- Outboard half of a drone's left aileron. The inboard half carries the control horn and drives this one; epoxy bonds the two.
- Datum: the hinge line at the joint between the halves, z outboard.
- The joint's face and the wing's end are square to the span, not to the hinge: they lean by 4.1°, and 30 behind the hinge they lie 2.2 further inboard.
- Chord behind the hinge: 57 at the joint, 46 at the wing's end, z 317.8, where the fixed wing tip begins. The wing's contour there allows a nose radius of 8.9, falling to 7.3.
- Hinge: a 2 mm wire, pushed in from outboard, through fixed lugs 3 thick and 7 high at z 0 and z 302.8. The lug at z 0 places the aileron along the span.
- Inboard half: a 4.2 hole 14 behind the hinge and a 4.2 x 5.2 slot 30 behind it, 1.5 and 3.5 below the hinge.
- Swing ±20°; air load 7 N and 0.14 N m.
- Sun and rain.
- 100 a year, and 100 mirrored.

Low mass matters most in a surface that a small servo throws about. This one is sintered in PA12 as a hollow shell. Its walls are 0.9 at the nose and thin toward the trailing edge, to 0.7 at the outboard end. Solid bulkheads at both ends and in the middle make two cells, and a 6 mm hole in the nose of each lets the powder out.

The nose is round about the hinge, so the gap to the wing stays the same through ±20°. The trailing edge is 2 thick, which prints reliably.

The wire's bore is reamed to 2.05 near both ends, where the wire bears. Between them it is 2.8, and funnels lead the wire into the middle and the inboard wall.

At the joint the lug has 0.3 of play and places the aileron. The outboard slot has 1 a side, so the two lugs can't fight.

Two pegs, 4 across, line up both contours. They end 6 inboard of the datum, and as the joint leans, they enter the other half by 5 and 3.8. They stand 16 apart, so 0.14 N m loads them with only 9 N.

The model, in CadQuery:

```python
"""Aileron outer left, in the outer wing's coordinates: x forward from the root's trailing edge, y outboard from the root, z up.

The brief's datum lies at (134.8, 723, 6.1), and its z runs outboard along the hinge.
"""

import math
import cadquery as cq

SEAM = 0.085  # epoxy line between the aileron's halves
RIB = 3
ROOT_CHORD, TIP_CHORD, TIP_SWEEP = 345, 190, 112
WING_FOIL = (0.14, 0.04)  # thickness and camber of NACA 4414
EDGE_HALF = 1.3
PANEL_SPAN = 1040
AILERON_FROM = 405
AILERON_CHORD = 0.24
AILERON_GAP = 2
AILERON_JOINT = 723
AILERON_PEGS, AILERON_PEG = ((-14, 1.5), (-30, 3.5)), (4, 6)  # from the hinge, the second in the slot; diameter, and reach inboard of the datum
AILERON_LUGS = (420, AILERON_JOINT, 1025)
WIRE_BORE, WIRE_WAY, FUNNEL = 2.05, 2.8, (5, 1.5)  # reamed where the wire bears, wider where it only passes; lead-in
FLAP_WALL = 0.9


def wing_at(span):
    """Trailing edge, chord and aerofoil at a station of the outer wing."""
    part = span / PANEL_SPAN
    return TIP_SWEEP * part, ROOT_CHORD + (TIP_CHORD - ROOT_CHORD) * part, WING_FOIL


def foil_heights(station, x):
    """Lower and upper surface of a NACA four-digit section at x."""
    edge, chord, (thick, camber) = station
    s = 1 - (x - edge) / chord
    half = 5 * thick * chord * (0.2969 * math.sqrt(s) - 0.126 * s - 0.3516 * s**2 + 0.2843 * s**3 - 0.1036 * s**4) + EDGE_HALF * s
    mean = camber * chord * ((0.8 * s - s * s) / 0.16 if s < 0.4 else (0.2 + 0.8 * s - s * s) / 0.36)
    return mean - half, mean + half


def aileron_hinge(span):
    """Middle and nose radius of the aileron, in the section across the span."""
    edge, chord, _ = station = wing_at(span)
    x = edge + AILERON_CHORD * chord
    low, high = foil_heights(station, x)
    return cq.Vector(x, (low + high) / 2), (high - low) / 2 - 0.4


def aileron_frame(span):
    """On the aileron's hinge line: x forward, y down, z outward along the hinge."""
    a, b = (cq.Vector(p.x, s, p.y) for s, p in ((s, aileron_hinge(s)[0]) for s in (span, span + 1)))
    return cq.Plane(origin=a, xDir=(b - a).cross(cq.Vector(0, 0, 1)), normal=b - a)


def hinge_rod(y0, y1, d):
    """A rod along the hinge line between two stations."""
    start, end = aileron_frame(y0), aileron_frame(y1)
    return cq.Workplane(start).circle(d / 2).extrude((end.origin - start.origin).Length)


def wire_funnel(span):
    """Leads the wire, which comes against the hinge's z, into a wall whose face is at this station."""
    frame = aileron_frame(span)
    return cq.Solid.makeCone(
        FUNNEL[0] / 2,
        (WIRE_BORE - 0.2) / 2,
        FUNNEL[1] + 0.2,
        frame.origin + frame.zDir * 0.2,
        frame.zDir * -1,
    )


def flap_section(span, inset=0):
    """A round nose about the hinge, and straight flanks to the trailing edge."""
    edge = wing_at(span)[0]
    centre, radius = aileron_hinge(span)
    tips = [cq.Vector(edge, side * 1.0) + (centre - cq.Vector(edge, 0)) * (0.12 * inset) for side in (1, -1)]
    radius -= inset
    touch = []
    for tip, side in zip(tips, (-1, 1)):
        reach = tip - centre
        angle = math.atan2(reach.y, reach.x) + side * math.acos(radius / reach.Length)
        touch.append(centre + cq.Vector(math.cos(angle), math.sin(angle)) * radius)
    return (
        cq.Workplane("XZ", origin=(0, span, 0))
        .moveTo(tips[0].x, tips[0].y)
        .lineTo(touch[0].x, touch[0].y)
        .threePointArc((centre.x + radius, centre.y), (touch[1].x, touch[1].y))
        .lineTo(tips[1].x, tips[1].y)
        .close()
        .val()
    )


def aileron_solid(y0, y1, inset=0):
    return cq.Solid.makeLoft([flap_section(y, inset) for y in (y0, y1)], True)


def aileron_half(y0, y1, bulkheads):
    half = cq.Workplane(obj=aileron_solid(y0, y1))
    bays = list(zip(bulkheads, bulkheads[1:]))
    for a, b in bays:
        half = half.cut(aileron_solid(a + 5, b - 5, FLAP_WALL))
    half = half.cut(hinge_rod(AILERON_FROM, PANEL_SPAN, WIRE_BORE))
    half = half.cut(hinge_rod(bulkheads[0] + 10, bulkheads[-1] - 10, WIRE_WAY))
    for a, b in bays:
        half = half.cut(wire_funnel(a + 5))
        frame = aileron_frame((a + b) / 2)
        drain = cq.Plane(origin=frame.origin, xDir=frame.zDir, normal=frame.xDir)
        half = half.cut(cq.Workplane(drain).circle(3).extrude(15))  # the powder runs out here
    for span in AILERON_LUGS[1:]:
        half_slot = RIB / 2 + (0.3 if span == AILERON_JOINT else 1)  # the middle lug locates the aileron
        half = half.cut(cq.Workplane(aileron_frame(span)).center(7, 0).box(26, 40, 2 * half_slot))
    return half


def make_aileron_outer_left():
    d, length = AILERON_PEG
    half = aileron_half(AILERON_JOINT + SEAM, PANEL_SPAN - AILERON_GAP, (AILERON_JOINT + 3, 875, AILERON_LUGS[2]))
    pegs = (
        cq.Workplane(aileron_frame(AILERON_JOINT))
        .workplane(offset=-length)
        .pushPoints(AILERON_PEGS)
        .circle(d / 2)
        .extrude(length + 2)
    )
    return half.union(pegs)


result = make_aileron_outer_left()
```
